A tonearm's wand unit, about 0.2 kg, slides onto this tilting bed. Origin: middle of the tilt axis (y); x to the rear, z up.

- Cup bearings, 5 × 2.5 deep, on the axis, mouths at y ±13.5. Fork posts start at ±14.5. The fork's sill, 8.4 wide at z −11, must stop the front rising beyond 10 to 15 degrees.
- The unit's channel slides on along y: 9.2 wide from z −6 to −3.5, then 11.1 wide to 5.65. A thumbscrew presses down through its roof.
- A 4 mm socket, 6.5 long along y, opens at (−14.5, 7, 1.5).
- A lifter pushes up at z −10, 24 to 27 in front.
- The arm rest meets it 43 in front, at z −9.1, where a 1.6 pin enters from below.
- Five 0.3 leads run from socket to origin, then hang down.

2,000 a year.

Everything hangs on one block, so I mill it from aluminium 6061 bar in two set-ups, drill the bearing seats in line and anodise it black.

The beam is 11 mm wide and 27 long. Grooves 1 mm deep, cut with a T-slot cutter, take the channel's lips. The thumbscrew pushes on the top and pulls the lips up against the groove's shoulders, which removes the play.

A side block holds the socket. In front a tongue narrows from 10 to 5.5 mm and ends in an 8 mm disc for the arm rest. The lifter bears on its wide root. The pin's hole leaves only 0.3 mm above the drill's tip, where nothing loads it.

The underside lies 1 mm over the sill and meets its edge at 11 to 12 degrees. A groove 2.5 wide leads the wires to a well 6 across and 9 deep, so they bend at the tilt axis.

CAD program (CadQuery, mm):

```python
"""Bed. The saddle slides along its beam, hooked in two grooves; the lifter picks it up by its tongue, whose end lies on the arm rest, and its heel ends the tilt."""

import cadquery as cq
from math import atan2, degrees, hypot, radians, tan

LOCK_KNOB_Z = (110.5, 116.8)
PIVOT_Z = 127
REST_TILT = -1.3
PIVOT_GAP = 1
PIVOT_CUP = (5, 2.5)
CUP_SEAT = PIVOT_CUP[0] - 0.01
FORK_Y = (14.5, 20)
BED_X, BED_Y, BED_Z, HEEL_X = 5.5, FORK_Y[0] - PIVOT_GAP, (-10, 5.5), 7
ROOT_X, ROOT_Y, TONGUE_Y, TONGUE_Z, TONGUE_END, REST_R = -27, 5, 2.75, (-8.3, -4.6), 8, 43
REST_PIN, REST_PIN_Z = (1.6, 3.2), (-11.5, -10.7, -5.5)  # shank and head across
WAY_X, WAY_Z, LEAD_WELL, LEAD_GROOVE = 4.5, (-6.3, -3.5), (6, 9), (2.5, 2)
BLOCK_X, BLOCK_Y, PLUG_Z, PLUG_D = (-18, -11), 7, 1.5, 4  # the wand's plug and socket
PLUG_X = sum(BLOCK_X) / 2
REST_PAD_Z = LOCK_KNOB_Z[1] - PIVOT_Z - (REST_R + TONGUE_END / 2) * tan(radians(REST_TILT))


def pad(w, l, z0, z1, at=(0, 0)):
    """A block or pocket, w by l, from z0 up to z1."""
    return cq.Workplane("XY", origin=(*at, z0)).rect(w, l).extrude(z1 - z0)


def bed_plan(height):
    """The outline of the heel, root and tongue, raised from the underside."""
    tongue = [(ROOT_X + 1, ROOT_Y), (ROOT_X - 3, TONGUE_Y), (-REST_R, TONGUE_Y)]
    outline = [
        (HEEL_X, -BED_Y), (HEEL_X, BED_Y), (BLOCK_X[0], BED_Y), (BLOCK_X[0], ROOT_Y),
        *tongue, *[(x, -y) for x, y in tongue[::-1]],
        (-BED_X, -ROOT_Y), (-BED_X, -BED_Y),
    ]
    end = cq.Workplane("XY", origin=(-REST_R, 0, BED_Z[0])).circle(TONGUE_END / 2).extrude(height)
    return (
        cq.Workplane("XY", origin=(0, 0, BED_Z[0]))
        .polyline(outline).close().extrude(height)
        .union(end)
        .edges("|Z")
        .filter(lambda e: abs(e.Center().y) < ROOT_Y + 0.1 and -REST_R < e.Center().x
                and abs(e.Center().x - tongue[0][0]) > 0.1)
        .fillet(3)
    )


(low, top), (front, rear), (width, depth) = BED_Z, BLOCK_X, LEAD_GROOVE
bed = (
    bed_plan(TONGUE_Z[1] - low)
    .cut(pad(30, 12, low, REST_PAD_Z, (ROOT_X - 15, 0)))
    .cut(pad(12, 12, low, TONGUE_Z[0], (ROOT_X - 6, 0)))
    .union(pad(2 * BED_X, 2 * BED_Y, low, top))
    .union(pad(rear - front, BED_Y - BLOCK_Y, low, top, (PLUG_X, (BED_Y + BLOCK_Y) / 2)))
)
for x0, x1 in ((rear, -WAY_X), (WAY_X, HEEL_X)):
    bed = bed.cut(pad(x1 - x0, 2 * BED_Y, *WAY_Z, ((x0 + x1) / 2, 0)))

# The leads run under it, and loop up to the tilt axis in a well
well = cq.Workplane("XY", origin=(0, 0, low)).circle(LEAD_WELL[0] / 2).extrude(LEAD_WELL[1])
groove_x, groove_y = PLUG_X * 0.6, BED_Y * 0.6
groove = (
    cq.Workplane("XY", origin=(groove_x, groove_y, low))
    .slot2D(2 * hypot(groove_x, groove_y) + width, width, degrees(atan2(groove_y, groove_x)))
    .extrude(depth)
)
bed = bed.cut(well).cut(groove)

# Rest pin, plug socket and pivot cups
rest_hole = (
    cq.Workplane("XY", origin=(-REST_R, 0, REST_PAD_Z))
    .circle((REST_PIN[0] + 0.05) / 2)
    .extrude(REST_PIN_Z[2] + 0.1 - REST_PAD_Z)
)
socket = (
    cq.Workplane("XZ", origin=(PLUG_X, BED_Y, PLUG_Z))
    .circle((PLUG_D + 0.05) / 2)
    .extrude(BED_Y - BLOCK_Y + 1)
)
bed = bed.cut(rest_hole).cut(socket)
for s in (-1, 1):
    cup = cq.Workplane("XZ", origin=(0, s * BED_Y, 0)).circle(CUP_SEAT / 2).extrude(s * PIVOT_CUP[1])
    bed = bed.cut(cup)

result = bed
```
